- Closes the top of a hollow bridge and is the track for two cable chains.
- Datum: centre of the lid's top face; x along the bridge.
- It rests on two upright plates, 10 thick and centred at y ±80, with M4 threads in their edges at x −260, 0 and 260, and on a column at each end, x ±360 to ±400.
- End caps stand at x ±400. Carriages pass beyond y ±109.
- Chains: 38 wide, centred at y −25 and y 25. One is fixed by M4 screws at x −269 and −281, y −25; the other lies half a turn round. Their cables come up out of the bridge just beyond the fixed ends.
- A screen's M12 pivot at (376, −63) and 6 mm stop pin at (394, −66) pass into a column. The screen's 5 mm cable comes up near them.
- Quantity: 120 a year.

A chain needs a flat track more than a strong one, and the lid is carried along both sides and at both ends. So it is a plain sheet, 799 × 212 × 1.5, laser-cut with no bends and powder coated. At y ±106 it stops 3 short of the carriages. Lengthwise it stops 0.5 short of each end cap: 800 would fill the whole space between them, and the coating adds about 0.15, so the caps would not seat flat on the columns. The bridge's front and rear covers are 800 long between the same caps, and their designer is asked to shorten them to 799 too.

Six M4 screws hold it to the two upright plates and tie their upper edges together. Two openings of 52 × 40, centred at (−322, −25) and (322, 25), bring the cables up right behind the chains' fixed ends; their 8 mm corners take a rubber edging. The chain screws go into clinch nuts, because nobody can hold a nut inside the closed bridge.

The pivot and stop pin get clearance holes of 12.5 and 6.6, so the column locates them and not the sheet. A 20 hole at (347, −60) takes a grommet for the screen's cable. The outer edges are brushed, since hands meet them.

The model, in CadQuery:

```python
"""Beam lid. Both X chains lie on it."""

import cadquery as cq


def grid(us, vs):
    return [(u, v) for u in us for v in vs]


def both(size, middle=0):
    return (middle - size, middle + size)


CLEAR = {3: 3.4, 4: 4.5, 5: 5.5, 6: 6.6, 8: 9, 10: 11, 12: 12.5}
CLINCH = {4: (5.4, 7.9), 5: (6.4, 8.7)}
SHEET = 1.5
EDGE_BREAK = 0.3  # brushed onto the outer edges, which hands meet
HALF_W = 400
END_GAP = 0.5  # to each end cap, with room for the coating
BED_T = 10
COLUMN_D = 150
X_BED_Y = -COLUMN_D / 2 - BED_T
LID_HALF_D, LID_SCREWS = 106, grid((-260, 0, 260), both(-X_BED_Y - BED_T / 2))
LID_SLOT_X, LID_SLOT, SCREEN_LEAD = -322, (52, 40, 8), (347, -60)
CHAIN_SCREWS = (7, 19)
GROMMET_HOLE = 20
X_CHAIN_Y = -25
X_CHAIN_FIXED = -262
ARM_PIVOT = (376, -63)
ARM_STOP = (394, -66)
ARM_STOP_D = 6


def rounded(width, height, radius, depth, points):
    return (
        cq.Workplane("XY")
        .pushPoints(points)
        .rect(width, height)
        .extrude(depth)
        .edges("|Z")
        .fillet(radius)
    )


def chain_screws(end, way):
    return [end + way * s for s in CHAIN_SCREWS]


lid = (
    cq.Workplane("XY")
    .rect(2 * (HALF_W - END_GAP), 2 * LID_HALF_D)
    .extrude(-SHEET)
    .edges("|X or |Y")
    .chamfer(EDGE_BREAK)
    .pushPoints(LID_SCREWS)
    .hole(CLEAR[4])
    .cut(rounded(*LID_SLOT, -SHEET, [(LID_SLOT_X, X_CHAIN_Y), (-LID_SLOT_X, -X_CHAIN_Y)]))
    .pushPoints([(side * x, side * X_CHAIN_Y) for side in (-1, 1) for x in chain_screws(X_CHAIN_FIXED, -1)])
    .hole(CLINCH[4][0])
    .pushPoints([ARM_PIVOT])
    .hole(CLEAR[12])
    .pushPoints([ARM_STOP])
    .hole(CLEAR[ARM_STOP_D])
    .pushPoints([SCREEN_LEAD])
    .hole(GROMMET_HOLE)
)

result = lid
```
